- A hand latch is a lever of rectangular tube, 30 mm wide and 40 mm high, with 3 mm walls. It pivots on an M12 bolt that runs across its width.
- This part carries the lever on that bolt, and keeps the tube from being squeezed when the bolt is drawn up.
- On each side of the lever sits a nylon friction washer, 24 mm outside, 13 mm bore. The washers should rub on this part, not on the tube's thin wall.
- The lever can be drilled to suit.
- Load in transport: 2.2 kN across the bolt. The latch moves through 18° by hand, a few times a week.
- Ten a year.

The bolt's clamping force has to go from washer to washer without reaching the tube walls. A plain sleeve through the lever does that. It is exactly 30 mm long, so its ends are level with the tube's sides.

Its outside is 25 mm, just over the washers' 24, so they rub on solid steel all round. That still leaves 7.5 mm of the 40 mm tube above and below the hole. The bore is 12.5 mm, which lets the lever turn freely on the M12 bolt. Under 2.2 kN the pressure is 2200 / (12 × 30) = 6 MPa, too little to call for a bronze bush at such slow, rare movement.

I drill and part it from 25 mm bright bar, whose surface needs no turning. Mild steel welds readily into the lever. The weld round each end is then ground flush with the tube's side: the seam lies only 0.5 mm outside the washers, and a standing bead would lift them off the boss. What is left of the weld need only keep the boss in place, since the 2.2 kN passes straight into the edges of the lever's holes. The bore is masked when the lever is coated.

The model, in build123d:

```python
"""Latch boss."""

import functools
from build123d import *

S235 = "mild steel S235"
RED = "#d51b28 paint"
LATCH_LEVER = (30, 40)


def piece(label=None, **facts):
    """Labels a piece for the parts list, with its function's name or the label, and builds it once."""
    def enter(make):
        built = functools.cache(make)
        built.label = label or make.__name__[5:].replace("_", " ").capitalize()
        built.facts = facts
        return built
    return enter


def made(material, finish, **facts):
    return piece(material=material, finish=finish, **facts)


def contour(*corners):
    """A polygon; a corner with a third number is rounded to that radius."""
    if sum(a[0] * b[1] - a[1] * b[0] for a, b in zip(corners, corners[1:] + corners[:1])) < 0:
        corners = corners[::-1]
    with BuildSketch(mode=Mode.PRIVATE) as sketch:
        Polygon(*[c[:2] for c in corners], align=None)
        for x, y, radius in (c for c in corners if len(c) == 3):
            fillet(sketch.vertices().sort_by_distance((x, y, 0))[0], radius)
    return sketch.sketch


def lathe(*profile):
    """Half a section, as diameter and z, ready to revolve about Z."""
    return Plane.XZ * contour(*[(p[0] / 2, *p[1:]) for p in profile])


def spacer(outside, bore, length):
    with BuildPart() as part:
        revolve(lathe((bore, 0), (outside, 0), (outside, length), (bore, length)), Axis.Z)
    return part.part


@made(S235, RED)
def make_latch_boss():
    return spacer(25, 12.5, LATCH_LEVER[0])


result = make_latch_boss()
```
